- The only link between foot and body in the leg of a toy animal that flops and springs up again.
- Datum: centre of the foot's upper rim, a countersink 4.5 mm across, facing straight up.
- The body's seat is a countersink with a 3 mm rim. Its centre is 11 mm up, 2.2 mm along the toy and 5.6 mm across it, and its axis leans 29 degrees from upright.
- A 0.5 mm string runs from foot to body through this part, and pulls the three together with about 1.2 N.
- When the string slackens by 9 mm, the part must roll out of both seats in any direction. When it tightens, the part must settle back.
- 120,000 needed each year, for children from three years.

Rolling out any way and settling back at any angle calls for a ball. The two seats fix its size: at 12 mm it lies in the 3 mm rim above and leans on the inner side of the 4.5 mm rim below.

The bore is 1.5 mm and straight through. It leaves the string 0.5 mm a side to slide, yet is narrow enough for the taut string to draw the ball back into line. Flats 2 mm across at the poles make the ball 11.8 mm long and give the drill a square face. They are smaller than both rims, so in the standing toy only the round surface touches a seat.

Beech rod is turned and drilled on an automatic lathe, which suits the 120,000 a year, and the parting blade forms the back of the ball. Tumbling takes off the burrs before painting.

CAD program (CadQuery, mm):

```python
"""Leg bead.

The origin is the centre of the ball, and z runs up the bore. In the standing toy this centre is 6 mm up
from the datum on the foot, 1 mm along and 3 mm across, towards the body's seat, and z lies on that seat's axis.
"""

from math import sqrt
import cadquery as cq

HOLE_D = 1.5
BEAD_D, BEAD_FLAT = 12, 2


def other_side(diagonal, *sides):
    return sqrt(diagonal**2 - sum(side**2 for side in sides))


BEAD_L = other_side(BEAD_D, BEAD_FLAT)

bead = (
    cq.Workplane("XY")
    .sphere(BEAD_D / 2)
    .intersect(cq.Workplane("XY").box(2 * BEAD_D, 2 * BEAD_D, BEAD_L))
    .cut(cq.Workplane("XY").circle(HOLE_D / 2).extrude(BEAD_D, both=True))
)

result = bead
```
